- Purpose: a removable lid over the service opening of a robot's tapering forearm.
- The forearm is a round tube whose outside radius falls from 53.6 to 47.9 mm along the opening. The lid must complete that round shape.
- Opening: 100 mm long, cut down to a flat seat 27 mm from the tube's axis. The seat's ledges begin 26 mm either side of the middle.
- Threads: four M4 in the ledges, at ±32 mm across and ±25 mm along from the opening's middle.
- Keep clear: a 66 mm cylinder about the tube's axis, right through both ends, for a motor's plugs and wires.
- Load: knocks and hand pressure only; dry hall.
- Quantity: 600 a year, each opened for service.

The lid is a piece of tapering tube with closed ends, moulded in ABS with a 3 mm wall. It is 99 mm long at the seat, which leaves a gap of 0.5 mm at each end of the opening. The ends lean inward by 0.75° for draft.

A plain shell would be open at both ends. Ribs close them, and are cut away only where the 66 mm cylinder that plugs and wires need rises 6 mm over the seat. The ribs are 2 mm thick, thinner than the wall, so that the outside doesn't sink over them. A 1.5 mm radius joins rib and wall. At these cut-outs the two mould halves shut on each other on faces that lean 5°, so no slide is needed.

Four screws lie in 9 mm pockets on 3 mm floors, under the round surface.

The model, in CadQuery:

```python
"""Forearm cover."""

import math
import cadquery as cq

FOREARM = 500
COVER_WALL = 3
OVERRUN = 8  # a skin runs this far past the face at which it is cut off
ELBOW_FOOT = -108
FOREARM_ROWS = [(58.5, ELBOW_FOOT + OVERRUN), (50.5, -250), (42, -390), (37, -FOREARM)]  # radius, z
COVER_SCREW = 4
COVER_POCKET = 4.5
POCKET_WALL = 2
MOULD_DRAFT = 1.5
HATCH_Y, HATCH_TOP, HATCH_BOTTOM, HATCH_HALF, HATCH_GAP = -27, -193, -293, 26, 0.5
HATCH_SCREWS = [(x, y) for x in (-32, 32) for y in (-25, 25)]
HATCH_RIB = 2  # at both ends of the cover; thinner than its wall, which would sink over it
HOUSING_R = 33
CLEARANCE = {2: 2.4, 2.5: 2.9, 3: 3.4, 4: 4.5, 5: 5.5, 6: 6.6, 8: 9}


def forearm_skin(wall=0.0):
    """The forearm's body of revolution, which lies along y in the frame of the hatch."""
    axis = cq.Plane(origin=(0, -(HATCH_TOP + HATCH_BOTTOM) / 2, HATCH_Y), xDir=(0, 0, -1), normal=(1, 0, 0))
    return (
        cq.Workplane(axis)
        .spline([(r - wall, z) for r, z in FOREARM_ROWS])
        .lineTo(0, FOREARM_ROWS[-1][1])
        .lineTo(0, FOREARM_ROWS[0][1])
        .close()
        .revolve(360, (0, 0, 0), (0, 1, 0))
    )


def screw_cups(points, radius, z):
    """Cones about the screws, from z up through the shell."""
    height = 90
    cone = cq.Solid.makeCone(radius, radius + height * math.tan(math.radians(MOULD_DRAFT / 2)), height)
    return cq.Workplane("XY", origin=(0, 0, z)).pushPoints(points).eachpoint(lambda loc: cone.moved(loc), True)


# the end ribs clear the 66 mm cylinder for the motor's plugs and wires
way_through = (
    cq.Workplane("XZ", origin=(0, 0, HATCH_Y))
    .circle(HOUSING_R)
    .extrude((HATCH_TOP - HATCH_BOTTOM) / 2 + OVERRUN, both=True)
)

outside = (
    cq.Workplane("XY")
    .rect(5 * HATCH_HALF, HATCH_TOP - HATCH_BOTTOM - 2 * HATCH_GAP)
    .extrude(2 * HATCH_HALF, taper=MOULD_DRAFT / 2)
    .intersect(forearm_skin())
    .cut(screw_cups(HATCH_SCREWS, COVER_POCKET, COVER_WALL))
    .cut(cq.Workplane("XY").pushPoints(HATCH_SCREWS).circle(CLEARANCE[COVER_SCREW] / 2).extrude(COVER_WALL))
)

room = (
    cq.Workplane("XY", origin=(0, 0, -1))
    .rect(5 * HATCH_HALF, HATCH_TOP - HATCH_BOTTOM - 2 * (HATCH_GAP + HATCH_RIB))
    .extrude(2 * HATCH_HALF, taper=MOULD_DRAFT / 2)
    .intersect(forearm_skin(COVER_WALL))
    .edges()
    .filter(lambda e: e.Center().z > 0 and abs(e.Center().y) > HATCH_HALF)
    .fillet(COVER_WALL / 2)
    .cut(screw_cups(HATCH_SCREWS, COVER_POCKET + POCKET_WALL, -2))
)

result = outside.cut(room).cut(way_through)
```
